A camera quadcopter stands on two of these, one toward the nose and one toward the tail. Each also carries half the camera and lets the battery through. Datum: ground level on the centre line, y across, z up.

- Frame plate above: underside at z = 200, M3 screws coming down at y = ±29.5 and ±51.
- Skid tubes, 8 across, run fore and aft at (±166, 7) and are bonded in.
- Rubber grommets for the camera rods sit at (±36, 184), in round eyes 16 across and 11 long.
- Battery: 34 wide, up to 27 thick, slides through lengthways on the centre line, under a 2 mm pad on the plate. It must not drop out: two straps round pack and plate draw it up against the pad.
- Camera: keep y = ±60 free below z = 150.
- Loads: 4.9 N from the rods in flight; landing at 1 m/s with 1.85 kg shared by both parts.
- Fitters must be able to replace it. 6,000 a year, at low cost.

At 6,000 a year one mould is cheaper than legs, brackets and a battery tray joined by screws. So a single ABS moulding holds both legs, the rod eyes and a cross bar. It is moulded lying flat, 11 thick, with 1° of draft from its mid-plane.

Pockets from both sides leave a 2.4 web between the flanges, which keeps the sections thin down to about z = 100. Below that the legs are solid, 4.5 to 6.6 thick, and may show sink marks. The legs curve outward, well clear of the camera, and slots near their tops go right through.

The bar spans z = 164 to 170. With the plate it frames a window 50 wide and 30 high, 28 under the pad. Ramps 3 long on both edges of the bar lead the battery in. Nothing here stops it sliding out again; the straps do that.

Bosses 8 wide have 4 mm holes for brass inserts, so the screws can be undone. The skid tubes are bonded into both parts, so neither comes off alone: fitters undo all eight screws and replace the two parts and their tubes as a set. The feet reach the ground 3 below the skid tubes.

Landing at 1 m/s equals a 0.05 m drop. The legs are estimated to yield at 0.15 to 0.4 m, to be tested.

The model, in CadQuery:

```python
"""Landing arch. Both legs, the rail eyes and the cross bar in one moulding, drawn lying flat: x across, y up from the floor, parted on z = 0."""

import math
import cadquery as cq

DRAFT = 1  # of the mouldings, degrees
PLATE_Z = 200
INSERT_M3 = (4, 4)
ARCH_W = 11
ARCH_WEB = 2.4
ARCH_FLANGE = 2
SKID_Y = 166
SKID_Z = 7
EYE_D = 8.1
ARCH_IN, ARCH_IN_R, ARCH_BAR, BAR_W = 25, 2, (164, 170), 32  # half the window's width, and its corners; the cross bar's underside, top and half width
BAR_RAMP = (3, 1)  # leads a battery over the bar from either side
LEG_OUTER = [(58, PLATE_Z), (127, 140), (168, 22)]
LEG_INNER = [(47, 176), (123.5, 127.5), (163, 22)]
FOOT_W, FOOT_HOLE, ANKLE_R = 14, (16, 2.5), 30
LEG_SLOT, LEG_POCKET = (0.065, 0.24, 3.4), (0.295, 0.62, 1.9)  # from and to, as parts of the leg's length; flange left beside it; the pocket runs on to core the leg out
RAIL_Y, RAIL_Z, RAIL_EYE, RAIL_WALL = 36, 184, 16, 2.5
ARCH_SCREWS, ARCH_BOSS = (29.5, 51), (8, 7)  # y of the inserts; their bosses' width and depth
SIDES = (1, -1)


def slope(degrees):
    return math.tan(math.radians(degrees))


def on_inner(point):
    """The nearest point on the circle of the leg's inner edge."""
    inner = cq.Edge.makeThreePointArc(*[cq.Vector(*p) for p in LEG_INNER])
    center = inner.arcCenter()
    return center + (point - center).normalized() * inner.radius()


def leg_opening(start, end, flange):
    """A curved opening with round ends along the middle of the leg."""
    outer = cq.Edge.makeThreePointArc(*[cq.Vector(*p) for p in LEG_OUTER])
    left, right, ends = [], [], []
    for t in (start, (start + end) / 2, end):
        a = outer.positionAt(t)
        b = on_inner(a)
        across = (a - b).normalized()
        left.append(a - across * flange)
        right.append(b + across * flange)
        ends.append(cq.Vector(across.y, -across.x) * ((a - b).Length / 2 - flange))
    return (
        cq.Workplane()
        .moveTo(right[0].x, right[0].y)
        .threePointArc(right[1], right[2])
        .threePointArc((left[2] + right[2]) * 0.5 + ends[2], left[2])
        .threePointArc(left[1], left[0])
        .threePointArc((left[0] + right[0]) * 0.5 - ends[0], right[0])
        .close()
        .val()
    )


def sunk(outline, depth):
    """A drafted pocket of that outline in the arch's underside, as it lies in the mould."""
    return (
        cq.Workplane()
        .add(outline)
        .toPending()
        .extrude(depth, taper=DRAFT)
        .translate((0, 0, -ARCH_W / 2))
    )


def arch_pins():
    """The holes for the arch's inserts."""
    return (
        cq.Workplane("XZ", origin=(0, PLATE_Z, 0))
        .pushPoints([(side * y, 0) for y in ARCH_SCREWS for side in SIDES])
        .circle(INSERT_M3[0] / 2)
        .extrude(ARCH_BOSS[1] - 1.5)
    )


foot = [(SKID_Y + FOOT_W / 2, SKID_Z), (SKID_Y, 0), (SKID_Y - FOOT_W / 2, SKID_Z)]
rib, bar_z, groove = ARCH_FLANGE, sum(ARCH_BAR) / 2, ARCH_BAR[1] - ARCH_BAR[0] - 2 * ARCH_FLANGE

# the pocket around the rail eye, its corners rounded
corner = (
    cq.Sketch()
    .polygon([
        (ARCH_IN + rib, PLATE_Z - rib),
        (ARCH_IN + rib, RAIL_Z),
        (RAIL_Y, RAIL_Z - 6),
        (LEG_INNER[0][0], LEG_INNER[0][1] + rib),
        (65, LEG_INNER[0][1] - 4),
        (65, PLATE_Z - 7),
        (LEG_OUTER[0][0], PLATE_Z - rib),
        (ARCH_IN + rib, PLATE_Z - rib),
    ])
    .push([(RAIL_Y, RAIL_Z)])
    .circle(RAIL_EYE / 2 + RAIL_WALL, mode="s")
    .reset()
    .face(leg_opening(*LEG_SLOT[:2], LEG_SLOT[2] - rib), mode="s")
    .wires()
    .val()
)
corner = corner.offset2D(-0.8)[0].offset2D(0.8)[0]

# the bar's groove turns up into each corner
turn, top = ARCH_IN + rib + groove / 2 + 0.3, LEG_INNER[0][1] - 1
bend, g = 2 * groove, groove / 2
bar_groove = (
    cq.Workplane()
    .moveTo(-turn - g, top)
    .lineTo(-turn - g, bar_z + bend)
    .tangentArcPoint((-turn + bend, bar_z - g), relative=False)
    .lineTo(turn - bend, bar_z - g)
    .tangentArcPoint((turn + g, bar_z + bend), relative=False)
    .lineTo(turn + g, top)
    .tangentArcPoint((turn - g, top), relative=False)
    .lineTo(turn - g, bar_z + bend)
    .tangentArcPoint((turn - bend, bar_z + g), relative=False)
    .lineTo(-turn + bend, bar_z + g)
    .tangentArcPoint((-turn + g, bar_z + bend), relative=False)
    .lineTo(-turn + g, top)
    .tangentArcPoint((-turn - g, top), relative=False)
    .close()
    .val()
)

# the leg, its inner edge carried on into the corner above the bar
root = on_inner(cq.Vector(30, 180))
leg_outline = (
    cq.Workplane()
    .moveTo(root.x, PLATE_Z)
    .lineTo(root.x, root.y)
    .threePointArc(LEG_INNER[1], LEG_INNER[2])
    .lineTo(*foot[2])
    .threePointArc(foot[1], foot[0])
    .lineTo(*LEG_OUTER[2])
    .threePointArc(LEG_OUTER[1], LEG_OUTER[0])
    .close()
    .val()
)
leg_sketch = (
    cq.Sketch()
    .face(leg_outline)
    .vertices(
        cq.selectors.NearestToPointSelector((*LEG_OUTER[2], 0))
        + cq.selectors.NearestToPointSelector((*LEG_INNER[2], 0))
    )
    .fillet(ANKLE_R)
)
leg = cq.Workplane().placeSketch(leg_sketch).extrude(ARCH_W / 2, taper=DRAFT)

# the gusset's underside joins the leg at (47, 176) to the bar at (34, 172)
gusset = (
    cq.Workplane()
    .polyline([(27.5, 170), (60, 180), (40, 190)])
    .close()
    .extrude(ARCH_W / 2, taper=DRAFT)
)
leg = leg.union(gusset)

# the cross bar and the window's sides; the bar's sloping ends run on up to the plate
bar_end = BAR_W - 1 + 3 * (PLATE_Z - ARCH_BAR[0]) / (ARCH_BAR[1] + rib - ARCH_BAR[0])
bar_sketch = (
    cq.Sketch()
    .polygon([
        (1 - BAR_W, ARCH_BAR[0]),
        (BAR_W - 1, ARCH_BAR[0]),
        (bar_end, PLATE_Z),
        (ARCH_IN, PLATE_Z),
        (ARCH_IN, ARCH_BAR[1]),
        (-ARCH_IN, ARCH_BAR[1]),
        (-ARCH_IN, PLATE_Z),
        (-bar_end, PLATE_Z),
        (1 - BAR_W, ARCH_BAR[0]),
    ])
    .vertices(
        cq.selectors.NearestToPointSelector((ARCH_IN, ARCH_BAR[1], 0))
        + cq.selectors.NearestToPointSelector((-ARCH_IN, ARCH_BAR[1], 0))
    )
    .fillet(ARCH_IN_R)
)
bar = cq.Workplane().placeSketch(bar_sketch).extrude(ARCH_W / 2, taper=DRAFT)

part = bar.union(leg).union(leg.mirror("YZ")).mirror("XY")

pocket_depth = (ARCH_W - ARCH_WEB) / 2
foot_hole = cq.Wire.makeCircle(FOOT_HOLE[1] / 2, cq.Vector(SKID_Y, FOOT_HOLE[0], 0), cq.Vector(0, 0, 1))
for outline, depth in (
    (corner, pocket_depth),
    (leg_opening(*LEG_POCKET), pocket_depth),
    (leg_opening(*LEG_SLOT), ARCH_W / 2),
    (foot_hole, ARCH_W / 2),
):
    pocket = sunk(outline, depth)
    part = part.cut(pocket).cut(pocket.mirror("YZ"))
part = part.cut(sunk(bar_groove, pocket_depth))

ramp = (
    cq.Workplane("YZ")
    .polyline([
        (ARCH_BAR[1] - BAR_RAMP[1], -ARCH_W / 2),
        (ARCH_BAR[1], -ARCH_W / 2),
        (ARCH_BAR[1], BAR_RAMP[0] - ARCH_W / 2),
    ])
    .close()
    .extrude(ARCH_IN - ARCH_IN_R - 1, both=True)
)
part = part.cut(ramp)
part = part.union(part.mirror("XY"))

bosses = (
    cq.Workplane("XZ", origin=(0, PLATE_Z - 1, 0))
    .pushPoints([(side * y, 0) for y in ARCH_SCREWS for side in SIDES])
    .circle(ARCH_BOSS[0] / 2)
    .extrude(ARCH_BOSS[1] - 1)
)
part = part.union(bosses).cut(arch_pins())

for y, z, d in ((RAIL_Y, RAIL_Z, RAIL_EYE), (SKID_Y, SKID_Z, EYE_D)):
    cone = cq.Workplane(obj=cq.Solid.makeCone(d / 2, d / 2 + ARCH_W * slope(DRAFT / 2), ARCH_W))
    for side in SIDES:
        for half in (cone, cone.mirror("XY")):
            part = part.cut(half.translate((side * y, z, 0)))

result = part
```
